Ride height on a strut is set by two collars that screw along the body. This piece gives them their thread. Heights count from its lower end.

- It goes over a steel body tube 55 mm outside and stays there for good.
- The collars have an M62 x 2 thread. The lower one is 9 mm thick, the upper one 24 mm.
- The lower collar's underside must stop at 8 mm, and the upper collar's top at 77 mm. The upper stop is a removable snap ring of 3.2 mm wire for a 60 mm shaft.
- The spring pushes the collars down with up to 18.4 kN.
- The spring round it is 78 mm inside.
- Mud and salt; the collars must still turn after years.
- 20,000 a year.

A separate sleeve keeps the thread out of the pressure tube's wall. It is S355, turned from tube and welded on. The 55.3 mm bore slides over the body, and the lower end tapers to 57 mm to make room for the weld. A light weld bead also seals the upper end all round, kept within 59 mm across so that the collars pass; without it, plating acid and salt water would stay in the 0.15 mm gap and rust the body. After welding it is plated, then painted with the thread masked.

A 63 mm land, ending at 8 mm, stops the lower collar. A relief 4 mm wide and 59 mm across follows, so the threading tool can run out. The spring's 18,400 N gives 55 MPa on its 332 mm², and at most 123 MPa on the foot's 150 mm².

The snap ring's groove is centred at 78.25 mm, which puts the round wire against the upper collar at 77 mm. Its 56.8 mm root leaves only 0.75 mm of wall, or 132 mm². The bead at the top lets part of the spring's load cross it, but even all 18,400 N would give only 139 MPa, against a yield point of 355 MPa. The sleeve ends at 85 mm with a 1.5 mm chamfer to start the collars.

CAD program (OpenSCAD, mm):

```openscad
// Thread sleeve.

$fn = 96;

TUBE_D = 55;
SLEEVE_M = 62;
SLEEVE_Z = 150;
SLEEVE_L = 85;
SLEEVE_BORE = TUBE_D + 0.3;
SLEEVE_RELIEF_D = 59;
SLEEVE_RELIEF_L = 4;
SLEEVE_LAND_D = 63;  // the land stops the lock collar
SLEEVE_LAND = 8;
SLEEVE_FOOT_D = 57;
SLEEVE_FOOT = 4;
SPRING_L = 278;
THRUST_H = 6;
PILOT_H = THRUST_H + 10;
LIMIT_WIRE = 3.2;  // a DIN 7993 A60 ring ends the seat collar's travel
LIMIT_ROOT = 56.8;
LIMIT_GROOVE = 3.25;
LIMIT_RADIUS = (LIMIT_ROOT + LIMIT_WIRE) / 2;
PLATE_T = 7;
PLATE_TOP_Z = 518;
PLATE_Z = PLATE_TOP_Z - PLATE_T;
SEAT_HUB_H = 13;
SEAT_WALL = 3.5;
PAD_T = 1.5;
SPRING_TOP_Z = PLATE_Z - SEAT_HUB_H - SEAT_WALL - PAD_T;
SPRING_Z = SPRING_TOP_Z - SPRING_L;
RAISE_BY = 2;
LIMIT_Z = SPRING_Z - THRUST_H + PILOT_H + RAISE_BY
    + sqrt(pow(LIMIT_WIRE / 2, 2) - pow(SLEEVE_M / 2 - LIMIT_RADIUS, 2));

// Half section for a revolve, from [diameter, z] corners.
module section(corners) {
    polygon([for (c = corners) [c[0] / 2, c[1]]]);
}

relief_top = SLEEVE_LAND + SLEEVE_RELIEF_L;
limit_bottom = LIMIT_Z - SLEEVE_Z - LIMIT_GROOVE / 2;
limit_top = limit_bottom + LIMIT_GROOVE;

rotate_extrude()
    section([
        [SLEEVE_BORE, 0],
        [SLEEVE_FOOT_D, 0],
        [SLEEVE_LAND_D, SLEEVE_FOOT],
        [SLEEVE_LAND_D, SLEEVE_LAND],
        [SLEEVE_RELIEF_D, SLEEVE_LAND],
        [SLEEVE_RELIEF_D, relief_top],
        [SLEEVE_M, relief_top],
        [SLEEVE_M, limit_bottom],
        [LIMIT_ROOT, limit_bottom],
        [LIMIT_ROOT, limit_top],
        [SLEEVE_M, limit_top],
        [SLEEVE_M, SLEEVE_L - 1.5],
        [SLEEVE_M - 2 * 1.5, SLEEVE_L],
        [SLEEVE_BORE, SLEEVE_L],
    ]);
```
